A piston moves up and down, a jaw moves in and out, and this lever joins them. The jaw must travel 10 mm for 14 mm of piston, in the same ratio all the way. All positions are from the pivot.
- Pivot: a hardened 6 mm pin across a fork slot 10 mm wide, with its floor 11.5 below.
- Piston side: a groove 8 mm high, moving 7 up and 7 down. Its flat faces begin 13.5 inward, and its core stands at 20.5.
- Jaw side: a notch 8 mm wide, open downward, moving 5 in and 5 out. Its mouth is 10 above and its roof 15.5 above.
- Load at 7 bar: 293 N from the piston and 410 N to the jaw when opening, 220 N and 308 N when closing.

It runs in grease at up to 50 cycles a minute. Make 1,500 a year.

Two arms at right angles, each with a round end in a straight slot, follow the same sine, so the ratio stays constant. Arms of 17.5 and 12.5 mm give 14 to 10, with 23.6° of swing to each side.

The ends are 7.96 mm across for the 8 mm slots, and are cut off square 2 mm past their centres. Left fully round, the inner end would reach 21.5 mm and hit the core at 20.5. The upper one would reach 16.5 mm and hit the roof at 15.5. Tapered necks behind the ends keep the arms clear of the slot edges at full swing.

Line contact at the jaw is about 640 MPa (410 N on 9.3 mm of a 4 mm radius). The lever is therefore 42CrMo4, milled from flat bar, hardened, and ground on its sides, bore and ends. It is 9.9 mm thick for the fork. The 14 mm hub leaves 4 mm of wall around a 6.03 mm bore.

CAD program (CadQuery, mm):

```python
"""Link lever."""

import math
import cadquery as cq

JAW_STROKE = 10
PISTON_STROKE = 14
SMALL_EDGE = 0.3
FORK_W = 10
ARM_IN = 17.5  # to the plunger
ARM_OUT = ARM_IN * JAW_STROKE / PISTON_STROKE  # to the jaw
HUB_D, LEVER_FILLET = 14, 2.5
FLANK_IN, FLANK_OUT = 21, 45  # of the flanks to their arm: at full swing, the necks stay clear of the plunger's groove and the jaw's notch
KNUCKLE_D, KNUCKLE_PLAY, KNUCKLE_TIP = 8, 0.04, 2  # round ends, cut off square past their centres
LEVER_T = FORK_W - 0.1
PIN_D = 6
PIN_PLAY = 0.03


def polar(r, angle):
    return (r * math.cos(math.radians(angle)), r * math.sin(math.radians(angle)))


def is_neck_corner(edge):
    """The upright edges where the flanks meet the round ends and each other."""
    c = edge.Center()
    return math.hypot(c.x, c.y) > HUB_D / 2 + 0.01 and c.x > -ARM_IN and c.y < ARM_OUT


# A bell crank about the origin: the plunger's arm points to -x, the jaw's to +y.
# The flanks are tangent to the hub and meet in the crook between the arms.
crook = polar(
    HUB_D / 2 / math.cos(math.radians((90 - FLANK_IN - FLANK_OUT) / 2)),
    135 + (FLANK_IN - FLANK_OUT) / 2,
)
base = cq.Workplane("XY", origin=(0, 0, -LEVER_T / 2))
knuckles = (
    base.pushPoints([(-ARM_IN, 0), (0, ARM_OUT)])
    .circle((KNUCKLE_D - KNUCKLE_PLAY) / 2)
    .extrude(LEVER_T)
)
ends = cq.Workplane("XY").box(
    2 * ARM_IN, 2 * ARM_IN, 2 * LEVER_T, centered=(False, False, True)
).translate((-ARM_IN - KNUCKLE_TIP, ARM_OUT + KNUCKLE_TIP - 2 * ARM_IN, 0))

lever = (
    base.moveTo(*polar(HUB_D / 2, FLANK_IN - 90 - 2 * FLANK_IN + 180 + 2 * FLANK_IN - 180 - FLANK_IN - (90 - FLANK_IN) + 90 - 2 * FLANK_IN + FLANK_IN))
    if False
    else base.moveTo(*polar(HUB_D / 2, 270 - FLANK_IN))
)
lever = (
    lever.threePointArc(polar(HUB_D / 2, -45), polar(HUB_D / 2, FLANK_OUT))
    .lineTo(0, HUB_D / 2 / math.sin(math.radians(FLANK_OUT)))
    .lineTo(*crook)
    .lineTo(-HUB_D / 2 / math.sin(math.radians(FLANK_IN)), 0)
    .close()
    .extrude(LEVER_T)
    .union(knuckles)
    .edges("|Z")
    .filter(is_neck_corner)
    .fillet(LEVER_FILLET)
    .intersect(ends)
    .faces(">Z")
    .workplane(origin=(0, 0, 0))
    .hole(PIN_D + PIN_PLAY)
    .faces("|Z")
    .edges()
    .chamfer(SMALL_EDGE)  # lead-in of bore and outline, on both sides
)

result = lever
```
